- Turning deck of a robot: carries two gearbox uprights and, closed below by a floor, holds the waist gears in oil.
- Datum: waist axis at deck level; x forward, y right, depth downward, mm.
- Steel gears: output wheel at (0, 0), 280 across, depth 29–61, its neck sealed in a 120 bore; shafts at (−153.3, 41.1) and (−258.8, 59.4) in 56 bushes, which are turned from above to set the gears' play.
- Motor ring at (−292, 143), 32 above deck: spigot 95, four M8 on 150.
- Upright feet: x −146 to 180, y ±98 to ±225. M10 at y 112: x −125, −55, 15, 85, 155; at y −112: x −131, 78, 106, 160; also (−74, ±205). Dowels of 8 at y 112: x −90, 120; at y −112: x −109.5, 133.
- Balancer bracket: M8 at (−353, −83), (−287, −83); pull 3300 N.
- Stop pin: 30 diameter at (195, 0), from below; 230 J.
- Floor joint: depth 98.
- Main bearing, in the floor: greased from a nipple on the deck at (136.8, −79), through a bore down to the floor joint.
- Cables through the waist: mast on two M5 at (−76, ±10), clip on M5 at (130, 14), rubber diaphragm on six M4 on 134.
- Scale on the base, under the skirt: 62° to the right of forward at radius 250, its screw heads at depth 126; the skirt bears the mark for it.
- Peak torque 900 Nm.
- Gear play must hold from 5 to 50 °C.
- 400 a year.

Gear play that must not change with temperature settles the material. The last two gear axes stand 158.75 mm apart. In aluminium that distance would outgrow the steel gears by about 0.05 mm between 20 and 50 °C. Ductile iron grows nearly as they do.

The shape is a shell with many bosses, so at 400 a year I sand-cast it, with 1.1° of draft on the deep walls. The gear room's wall thins with the draft from 11.7 mm at the deck to 8.3 at the floor joint. The room sits inside a 7 mm skirt, under a 9 mm deck. Ribs, 10 mm thick at the deck and 7.6 at their lower edge, run from the gear room to the skirt beneath the upright feet and the balancer bracket, so these loads do not bend the deck alone. The stop pin's boss is tied to the gear room for the same reason.

The motor boss rises to its own seat. Deck, motor seat and bush seats are machined in one set-up, and the floor joint and the stop pin's seat in another. The bush bores are open to the deck, so that the bushes can be turned with the case shut.

The model, in CadQuery:

```python
"""Waist housing. x forward, y right, z down from a point 127 above the deck: z = depth + 127."""

from math import acos, atan2, cos, degrees, dist, radians, sin, tan
import cadquery as cq


def polar(radius, angle, about=(0, 0)):
    return about[0] + radius * cos(radians(angle)), about[1] + radius * sin(radians(angle))


def bolt_circle(diameter, count, first=0, about=(0, 0)):
    return [polar(diameter / 2, first + 360 * k / count, about) for k in range(count)]


def heading(a, b):
    return degrees(atan2(b[1] - a[1], b[0] - a[0]))


def oblong(x0, x1, y0, y1, r):
    """An outline is a list of circles (x, y, radius), anticlockwise, joined by tangents."""
    return [(x1 - r, y1 - r, r), (x0 + r, y1 - r, r), (x0 + r, y0 + r, r), (x1 - r, y0 + r, r)]


def centres(a, b):
    """The distance between the shafts of two gears, each (module, teeth)."""
    return a[0] * (a[1] + b[1]) / 2


DRAFT = 1.5
LEAD_IN = 0.5
PLAY = 0.04
PITCH = {3: 0.5, 4: 0.7, 5: 0.8, 6: 1, 8: 1.25, 10: 1.5, 12: 1.75, 16: 2}
TAP_DRILL = {3: 2.5, 4: 3.3, 5: 4.2, 6: 5, 8: 6.8, 10: 8.5, 12: 10.2, 16: 14}
MARK_WIDTH = 1.6  # each axis has a pair of sync marks, which stand in line at its zero
PAD_Z = 127
WALL_Z = 135
SEAT_Z = 138
RIB_Z = 153
JOINT_Z = 225
MOTOR_PINION, FIRST_WHEEL = (1.5, 24), (1.5, 96)
FIRST_PINION, SECOND_WHEEL = (2, 17), (2, 90)
SECOND_PINION, OUTPUT_WHEEL = (2.5, 17), (2.5, 110)
BUSH_SEAT = 56
BUSH_FLANGE = (74, 3)
BUSH_BACK = 5
BUSH_THROW = 0.25
BUSH_PCD = 65
MOTOR_SPIGOT = 95
MOTOR_PCD = 150
SCALE_ANGLE = -62
SCALE_RADIUS = 250
DOG_RADIUS = 195
STOP_PIN_SEAT, STOP_BOSS_Z = 30, 242
STOP_PIN_DEPTH = 64
WAIST_MOTOR = (-292, 143)
TIER_CORNER = 87
TIER_TOP_Z = 129
TIER_ROOF_Z = 138
SKIRT_Z = 244
SKIRT_WALL = 7
MOTOR_BOSS_Z = 95
TIER = [(222, 148, 10), (176, 220, 10), (*WAIST_MOTOR, TIER_CORNER), (WAIST_MOTOR[0], -WAIST_MOTOR[1], TIER_CORNER), (176, -220, 10), (222, -148, 10)]
WAIST_SECOND = polar(centres(SECOND_PINION, OUTPUT_WHEEL), 165)
_a, _b, _c = centres(FIRST_PINION, SECOND_WHEEL), dist(WAIST_SECOND, WAIST_MOTOR), centres(MOTOR_PINION, FIRST_WHEEL)
WAIST_FIRST = polar(_a, heading(WAIST_SECOND, WAIST_MOTOR) + degrees(acos((_a**2 + _b**2 - _c**2) / (2 * _a * _b))), WAIST_SECOND)
WAIST_ROOM = [(0, 0, 147), (*WAIST_MOTOR, 42), (*WAIST_FIRST, 81)]
CASE_WALL = 10
SKIRT_HOLES = [(-249, 229), (-37, 229)]
GREASE_ANGLE = -30
GREASE_RADIUS = 158
GREASE_AT = polar(GREASE_RADIUS, GREASE_ANGLE)
MOTOR_STEP_Z, WAIST_MOTOR_TURN, RING_NOTCHES = 106, 32, [polar(75, angle, WAIST_MOTOR) for angle in (47, 107)]
FOOT_BACK = -146
FOOT_FRONT = 180
TOE_Z = 98
POCKET_SCREW = (-74, 205)
TOE_ROW = 112  # the left upright comes with its motor on, so its screws are spaced to stand clear of the motor
TOE_SCREWS = {side: [(x, TOE_ROW) for x in row] for side, row in ((1, (-125, -55, 15, 85, 155)), (-1, (160, 106, 78, -131)))}
TOE_DOWELS = {side: [(x, TOE_ROW) for x in row] for side, row in ((1, (-90, 120)), (-1, (-109.5, 133)))}
BALANCER_FOOT = (-320, 385)
BALANCER_PAD_Y = 96
BRACKET_THICK = 26
BRACKET_SCREWS = (-33, 33)
TONGUE_REACH = 76
TONGUE_SCREWS = (-10, 10)
DIAPHRAGM_SCREWS = bolt_circle(134, 6, 30)
Y = cq.Vector(0, 1, 0)
Z = cq.Vector(0, 0, 1)


def on_y(y, points):
    return [(a, y, b) for a, b in points]


def on_z(z, points):
    return [(a, b, z) for a, b in points]


def outline(circles, z, inset=0):
    """The wire, at height z, round a row of circles joined by tangents."""
    ring = [((x, y), r - inset) for x, y, r in circles]
    plane = cq.Workplane("XY", origin=(0, 0, z))
    if len(ring) == 1:
        return plane.moveTo(*ring[0][0]).circle(ring[0][1]).val()
    pairs = list(zip(ring, ring[1:] + ring[:1]))
    normals = [heading(a, b) - degrees(acos((r - s) / dist(a, b))) for (a, r), (b, s) in pairs]
    path = plane.moveTo(*polar(ring[0][1], normals[-1], ring[0][0]))
    for k, ((a, r), (b, s)) in enumerate(pairs):
        before, after = normals[k - 1], normals[k]
        turn = (after - before) % 360
        path = path.threePointArc(polar(r, before + turn / 2, a), polar(r, after, a)).lineTo(*polar(s, after, b))
    return path.close().val()


def drafted(circles, start, end, edge=0, inset=0, draft=DRAFT):
    """A boss or pocket that narrows from start to end; edge rounds it there."""
    far = inset + abs(end - start) * tan(radians(draft))
    solid = cq.Workplane(obj=cq.Solid.makeLoft([outline(circles, start, inset), outline(circles, end, far)], True))
    if edge:
        solid = solid.faces(">Z" if end > start else "<Z").edges().fillet(edge)
    return solid


def turned(section, mouths, way):
    """A cutter of the given section (radius, depth) at each mouth."""
    tool = cq.Workplane("XZ").polyline(section).close().revolve(360, (0, 0, 0), (0, 1, 0)).val()
    return [tool.moved(cq.Location(cq.Plane(origin=mouth, normal=way))) for mouth in mouths]


def step_leads(steps, lead):
    """The lead-in of each step; narrow ledges and shallow reliefs have none."""
    return [lead * (not z or (wider - d > 4 * lead and depth - z > 4)) for (wider, z), (d, depth) in zip([(0, 0), *steps], steps)]


def bore(mouth, way, steps, lead=LEAD_IN):
    """steps: (diameter, depth), widest first"""
    points, z = [(0, -0.01)], 0
    for (d, depth), step_lead in zip(steps, step_leads(steps, lead)):
        points += [(d / 2 + step_lead, z or -0.01)] + [(d / 2, z + step_lead)] * bool(step_lead) + [(d / 2, depth)]
        z = depth
    return turned(points + [(0, z)], [mouth], way)


def holes(mouths, way, d, depth, thread=0, sink=None):
    """thread: its depth; sink: (diameter, depth)"""
    r = TAP_DRILL[d] / 2 if thread else d / 2
    mouth = [(sink[0] / 2, 0), (sink[0] / 2, sink[1]), (d / 2, sink[1])] if sink else [(d / 2, 0)]
    section = [(0, 0), *mouth, *[(d / 2, thread), (r, thread)] * bool(thread), (r, depth), (0, depth + r * tan(radians(31)))]
    return turned(section, mouths, way)


def tapped(mouths, way, d, thread):
    return holes(mouths, way, d, thread + 2 * PITCH[d], thread)


def machined(body, cuts):
    """Bores and holes, from a piece's table."""
    for tools in cuts.values():
        body = body.cut(cq.Workplane().newObject(tools))
    return body


WAIST_RIM_SCREWS = [*(polar(158, a) for a in (-84, -50, -17, 17, 50, 80)), (-90, 171), (-195, 184), (-296, 196), (-345, 150), (-351, 60), (-310, -17), (-216, -66), (-131, -110)]
WAIST_RIM_DOWELS = [polar(158, 0), (-262, -42)]
TRUNK_SCREWS, DECK_CLIPS = [(-TONGUE_REACH, y) for y in TONGUE_SCREWS], [(130, 14)]
WAIST_FILLER = (-120, -20)
BRACKET_HOLES = [(BALANCER_FOOT[0] + x, BRACKET_THICK / 2 - BALANCER_PAD_Y) for x in BRACKET_SCREWS]
WAIST_RIBS = [  # from the case's wall to the skirt, under the uprights and the balancer's bracket
    *([(x, s * 152), (x, s * 221)] for x, s in ((27, 1), (17, -1))), *([(102, s * 121), (160, s * 221)] for s in (1, -1)),
    [(-90, 171), (-67, 221)], [(-74, -135), (-74, -221)], [(-195, 184), (-195, 221)], [(-370, BRACKET_HOLES[0][1]), (-174, BRACKET_HOLES[0][1])],
]


def waist_housing_casting():
    housing = (
        drafted(TIER, SKIRT_Z, TIER_TOP_Z, edge=4, draft=1.1)
        .union(drafted([(*WAIST_MOTOR, TIER_CORNER - 4)], TIER_TOP_Z + 6, MOTOR_BOSS_Z))
        .union(drafted(oblong(WAIST_MOTOR[0] - 8, FOOT_BACK - 3, WALL_Z - 10, JOINT_Z, 6), TIER_TOP_Z + 6, MOTOR_STEP_Z, edge=3))
    )
    for s in (1, -1):
        housing = housing.union(drafted(oblong(FOOT_BACK, FOOT_FRONT, *sorted((s * TOE_Z, s * (JOINT_Z - 3))), 6), TIER_TOP_Z + 1, PAD_Z))
    housing = housing.union(drafted(oblong(FOOT_BACK + 4, FOOT_FRONT - 4, -TOE_Z - 10, TOE_Z + 10, 6), TIER_TOP_Z + 1, PAD_Z))
    housing = housing.union(drafted([(x, y, 17) for x, y in BRACKET_HOLES], TIER_TOP_Z + 1, PAD_Z))
    housing = housing.cut(drafted([(*WAIST_FIRST, 41)], MOTOR_BOSS_Z, TIER_TOP_Z))  # a niche for the first shaft's bush
    housing = housing.cut(drafted(TIER, SKIRT_Z, TIER_ROOF_Z, inset=SKIRT_WALL, draft=1.1))
    housing = housing.union(drafted(WAIST_ROOM, TIER_ROOF_Z - 1, JOINT_Z, inset=-CASE_WALL, draft=1.1))
    for x, y in WAIST_RIM_SCREWS + WAIST_RIM_DOWELS + [GREASE_AT]:
        housing = housing.union(drafted([(x, y, 11.5)], TIER_ROOF_Z - 1, JOINT_Z, draft=1.1))
    for ends in WAIST_RIBS:
        housing = housing.union(drafted([(x, y, 5) for x, y in ends], TIER_ROOF_Z - 1, JOINT_Z - 25, draft=1.1))
    housing = (
        housing.union(drafted(oblong(DOG_RADIUS - 45, DOG_RADIUS, -20, 20, 6), TIER_ROOF_Z - 1, JOINT_Z - 3, draft=1.1))
        .union(drafted(oblong(DOG_RADIUS - 27, DOG_RADIUS + 34, -27, 27, 6), TIER_ROOF_Z - 1, STOP_BOSS_Z, draft=1.1))
        .cut(drafted(WAIST_ROOM, JOINT_Z, TIER_ROOF_Z, edge=5, draft=1.1))
        .cut(drafted([(DOG_RADIUS, 0, 11.5)], STOP_BOSS_Z + 1, TIER_ROOF_Z + 3, edge=4))
    )
    threads = DECK_CLIPS + BRACKET_HOLES + [WAIST_FILLER] + [(POCKET_SCREW[0], s * POCKET_SCREW[1]) for s in (1, -1)]
    toes = [[(-131, s * TOE_ROW, 13), (160, s * TOE_ROW, 13)] for s in (1, -1)]
    for boss in [[(0, 0, 86)], [(*WAIST_SECOND, 42)], [(*WAIST_FIRST, 42)], *toes, *([(x, y, 13)] for x, y in threads)]:
        housing = housing.union(drafted(boss, TIER_ROOF_Z - 1, RIB_Z, draft=8))
    housing = housing.cut(drafted([(0, 0, 50)], RIB_Z + 1, PAD_Z - 1, draft=3))
    return housing.cut(drafted([(*WAIST_MOTOR, 44)], MOTOR_BOSS_Z - 1, TIER_ROOF_Z + 6, draft=7))


def bush_places(first, second):
    """Centre and turn of the two shafts' bushes. At mid setting the throw lies square to the line of centres that it sets."""
    turns = heading(second, first) + 90, heading((0, 0), second) + 90
    return [(polar(-BUSH_THROW, turn, shaft), turn) for shaft, turn in zip((first, second), turns)]


def shaft_seats(z, shafts):
    """From the outside of the case, at height z: the recess for each bush's flange, and the bore right through."""
    seat = SEAT_Z - BUSH_BACK
    places = bush_places(*shafts)
    seats = {f"bush seat {k}": bore((*at, z), Z, [(BUSH_FLANGE[0] + 1, seat - z), (BUSH_SEAT, RIB_Z - z + 1)], 0.8) for k, (at, _) in enumerate(places, 1)}
    return seats | {f"bush screws {k}": tapped(on_z(seat, bolt_circle(BUSH_PCD, 4, turn + 45, at)), Z, 4, 10.5) for k, (at, turn) in enumerate(places, 1)}


WAIST_HOUSING_CUTS = {
    **shaft_seats(PAD_Z, (WAIST_FIRST, WAIST_SECOND)),
    "seal seat": bore((0, 0, PAD_Z), Z, [(120, 15), (108, RIB_Z - PAD_Z)]),
    "motor ring seat": bore((*WAIST_MOTOR, MOTOR_BOSS_Z), Z, [(MOTOR_SPIGOT + 2 * PLAY, 5)]),
    "motor screws": tapped(on_z(MOTOR_BOSS_Z, bolt_circle(MOTOR_PCD, 4, 45 + WAIST_MOTOR_TURN, WAIST_MOTOR)), Z, 8, 20),
    "jacking screws of the ring": holes(on_z(MOTOR_BOSS_Z, RING_NOTCHES), Z, 8, 25, 22.5, (24, 8)),
    "upright screws": tapped([(x, s * y, PAD_Z) for s in (1, -1) for x, y in TOE_SCREWS[s] + [POCKET_SCREW]], Z, 10, 18.5),
    "upright dowels": holes([(x, s * y, PAD_Z) for s in (1, -1) for x, y in TOE_DOWELS[s]], Z, 8, 14),
    "clip screws": tapped(on_z(PAD_Z, TRUNK_SCREWS + DECK_CLIPS), Z, 5, 12),
    "bracket screws": tapped(on_z(PAD_Z, BRACKET_HOLES), Z, 8, 18),
    "oil filler": holes([(*WAIST_FILLER, PAD_Z)], Z, 12, 27, 18, (20, 2)),
    "diaphragm screws": tapped(on_z(PAD_Z, DIAPHRAGM_SCREWS), Z, 4, 11),
    "grease nipple": holes([(*GREASE_AT, PAD_Z)], Z, 6, 50, 8),
    "grease way": holes([(*GREASE_AT, JOINT_Z)], -Z, TAP_DRILL[6], 50),
    "accessory holes": tapped(on_y(WAIST_MOTOR[1] + TIER_CORNER, SKIRT_HOLES), -Y, 4, SKIRT_WALL + 2),
    "stop pin seat": bore((DOG_RADIUS, 0, STOP_BOSS_Z), -Z, [(STOP_PIN_SEAT, STOP_PIN_DEPTH)]),
    "floor screws": tapped(on_z(JOINT_Z, WAIST_RIM_SCREWS), -Z, 8, 17),
    "floor dowels": holes(on_z(JOINT_Z, WAIST_RIM_DOWELS), -Z, 8, 14),
}

# sync mark, over the scale
sync_mark = (
    cq.Workplane("XY", origin=(0, 0, SKIRT_Z - 3))
    .pushPoints([polar(SCALE_RADIUS + (13 - 2) / 2, -SCALE_ANGLE)])
    .slot2D(13 + 2 + MARK_WIDTH, MARK_WIDTH, -SCALE_ANGLE)
    .extrude(3 + 1)
)

result = machined(waist_housing_casting(), WAIST_HOUSING_CUTS).cut(sync_mark)
```
